- Joins a drone's folding arm to its pivot. Datum: the pivot axis, midway between two plates 30 mm apart.
- Arm tube: 25 mm outside, 23 inside, starting 18 mm from the pivot.
- On each plate sits a nylon shoulder washer: flange 12 x 1.6 mm, spigot 8.04 x 2.5 mm, a tight fit in this part. A 6 mm sleeve crosses between them.
- A 6 mm bundle of wires leaves the tube and passes beside the sleeve, also while the arm swings 58 degrees to either side.
- At full swing, a flat flank lies 15.1 mm beside the pivot and diverges from the arm by 2 degrees.
- Loads: 500 N squeezing the washers together, 130 N along the pivot from rotor lift, 118 N across it from handling.
- Outdoors, dry. 1,200 a year.

Most of this part is round, so it is turned as a sleeve, 28.5 mm outside, and then milled. That diameter passes the flank at full swing with about 1.3 mm to spare.

The tube is bonded into a 25.2 mm bore, 22 mm deep, with 0.1 mm all round for adhesive. A step down to 21 mm stops it 18 mm from the pivot. Flats above and below bring the height to 26.8 mm, which is 30 less the two flanges. They thin the sleeve to 0.8 mm there.

At the pivot only a 12 mm wide tail remains. The bore splits it into an upper and a lower ear, and the wires leave by the open sides. The 500 N bends each ear: 500 x 8.8 mm over about 16 mm³ is some 270 MPa at its inner edges, where the 4.2 mm shoulder radius begins. That calls for 7075-T6. An 8 mm bore takes the spigots as a press fit.

The model, in build123d:

```python
"""Root socket. On the pivot, along x. The wires leave by the open sides of its tail."""

from build123d import *

LEAD_IN = 0.4
TUBE_D = 25
GAP = 30
INNER = GAP / 2
PIVOT_BORE = 8
WASHER_T = 1.6
ROOT_D, ROOT_L, ROOT_SEAT, ROOT_BORE, ROOT_TAIL, ROOT_SHOULDER, ROOT_R = 28.5, 40, 18, 21, 6, 13, 4.2
ROOT_FLAT = INNER - WASHER_T
GLUE_BORE = TUBE_D + 0.2


def halved(half):
    """An outline from its +y half, given from +x to -x."""
    return [*half, *[(x, -y) for x, y in reversed(half)]]


def outline(points, radius=0):
    with BuildSketch() as sketch:
        with BuildLine():
            clockwise = sum(a[0] * b[1] - b[0] * a[1] for a, b in zip(points, [*points[1:], points[0]])) < 0
            Polyline(*(points[::-1] if clockwise else points), close=True)
        make_face()
        if radius:
            fillet(sketch.vertices(), radius)
    return sketch.sketch


r, bore = ROOT_D / 2, GLUE_BORE / 2
with BuildPart() as socket:
    revolve(outline([(-ROOT_TAIL, ROOT_BORE / 2), (ROOT_SEAT, ROOT_BORE / 2), (ROOT_SEAT, bore), (ROOT_L - LEAD_IN, bore), (ROOT_L, bore + LEAD_IN),
                     (ROOT_L, r - LEAD_IN), (ROOT_L - LEAD_IN, r), (-ROOT_TAIL, r)]), Axis.X)
    with BuildSketch() as plan:
        add(outline(halved([(ROOT_L, r + 1), (ROOT_SHOULDER, r + 1), (ROOT_SHOULDER, ROOT_TAIL), (0, ROOT_TAIL)])))
        fillet([v for v in plan.vertices() if v.X > 1 and abs(v.Y) < r], ROOT_R)
        Circle(ROOT_TAIL)
    extrude(amount=ROOT_FLAT, both=True, mode=Mode.INTERSECT)
    Hole(PIVOT_BORE / 2)

result = socket.part
```
